Two cooling fans blow warm air toward the slotted rear cover of a robot's service bay. Without a guide, part of it would turn back and be drawn in again. This part leads it to the slots.

- Datum: the fans' rear faces, midway between them at the height of their centres; x to the right seen from the front, z up.
- Fans: 92 mm square, air way 89 mm across, centred at x ±55. Screws for M4 pass through on an 82.5 mm square.
- Slots in the cover: x 4 to 131 on both sides, z −50 to −3.
- The cover's inner face lies 17 to 18 mm behind the datum. It is lifted 5 mm and drawn off to the rear for service, so it can't be joined to the part.
- A drip tray's rim lies at z −58.
- A flat speaker, 26 x 56 mm, at x −117, z −22, sits on the fans' side and must be heard through the slots.
- 1,000 a year.

The duct carries only air and a small speaker, so it is a tray of 1 mm aluminium 5052, cut flat and given four bent flanges.

It is 265 mm wide and takes in the slots' full length. In height it runs from z −54, just above the drip tray, to z 49. Its flanges are 16 mm deep and stop 1 to 2 mm short of the cover. The cover then lifts off without rubbing. The flanges end 3 mm before the corners, so they bend without notching each other. The gap and the four open corners come to about 1,100 mm², beside 7,000 mm² of slots, so about a seventh of the air still escapes into the bay. To stop that, a self-adhesive strip of soft foam, 2 mm thick and 18 mm wide, must be added round the inside of the flanges, from the tray's floor and on across the open corners. It stands 3 mm past the flanges' edges, so the cover squeezes it by 1 to 2 mm, and on its way off brushes only foam. It hides no more than the outermost 2 mm of the slots.

Two 88 mm holes let the fans' air through. The fans' own screws, in eight 4.5 mm holes, hold the duct too, so it needs no fixings of its own.

The speaker is stuck to the front over an opening of 18 x 46 mm. That leaves a rim of 4 to 5 mm for its gasket, and the sound leaves with the air.

The part in build123d (millimetres):

```python
"""Fan duct. A tray behind the fans that leads their air out through the vents. Built along z toward the rear, from the fans' rear faces; its x points to the left seen from the front, and its y is the height above the ground, with the fans' centres at 500."""

import math
from build123d import *

CLEAR = {3: 3.4, 4: 4.5, 5: 5.5, 6: 6.6}  # clearance holes by screw size
MODULE_X = 55
FAN = (92, 25)
FAN_PITCH = 82.5
FAN_Z = 500
DUCT_W = 265
DUCT_Z = (446, 549)
DUCT_T = 1
DUCT_DEPTH = 16
SPEAKER_AT = (-117, 478)
SPEAKER_SLOT = (18, 46)
SIDES = (-1, 1)


def grid(dx, dy, x=0, y=0):
    return [(x + i * dx / 2, y + j * dy / 2) for i in SIDES for j in SIDES]


def rod(d, start, way, length):
    return Solid.make_cylinder(d / 2, length, Plane(start, z_dir=way))


def polygon(points):
    """A flat polygon; a third number rounds that corner."""
    face = Face(Wire.make_polygon([(q[0], q[1], 0) for q in points]))
    for u, v, r in [q for q in points if len(q) > 2]:
        face = face.fillet_2d(r, [face.vertices().sort_by_distance((u, v, 0))[0]])
    return face if face.normal_at().Z > 0 else -face


def holes(points, d, z0, z1):
    return [rod(d, (x, y, z0), (0, 0, 1), z1 - z0) for x, y in points]


def strip(points, t, r):
    """The section of a bent sheet: its middle line runs through the points, and r is the inside radius of its bends."""
    path = [Vector(*q) for q in points]
    lefts = [(b - a).normalized().rotate(Axis.Z, 90) for a, b in zip(path, path[1:])]
    mitres = [lefts[0], *((a + b) / (1 + a.dot(b)) for a, b in zip(lefts, lefts[1:])), lefts[-1]]
    turns = [0, *(math.copysign(1, a.cross(b).Z) for a, b in zip(lefts, lefts[1:])), 0]
    edge = lambda s: [(*tuple(q + m * (s * t / 2))[:2], *([r + t * (s != k)] if k else [])) for q, m, k in zip(path, mitres, turns)]
    return polygon(edge(1) + edge(-1)[::-1])


FAN_SCREW_AT = [q for s in SIDES for q in grid(FAN_PITCH, FAN_PITCH, s * MODULE_X, FAN_Z)]

h, (low, high), x = DUCT_T / 2, DUCT_Z, DUCT_W / 2
channel = lambda a, b: strip([(a + h, DUCT_DEPTH), (a + h, h), (b - h, h), (b - h, DUCT_DEPTH)], DUCT_T, DUCT_T)
with BuildPart() as p:
    extrude(Plane.XZ.offset(3 * DUCT_T - high) * channel(-x, x), high - low - 6 * DUCT_T)
    extrude(Plane.YZ * channel(low, high), x - 3 * DUCT_T, both=True)
    add(holes([(s * MODULE_X, FAN_Z) for s in SIDES], FAN[0] - 4, 0, DUCT_T) + holes(FAN_SCREW_AT, CLEAR[4], 0, DUCT_T), mode=Mode.SUBTRACT)
    with BuildSketch():
        with Locations((-SPEAKER_AT[0], SPEAKER_AT[1])):
            RectangleRounded(*SPEAKER_SLOT, 6)
    extrude(amount=DUCT_T, mode=Mode.SUBTRACT)

result = p.part
```
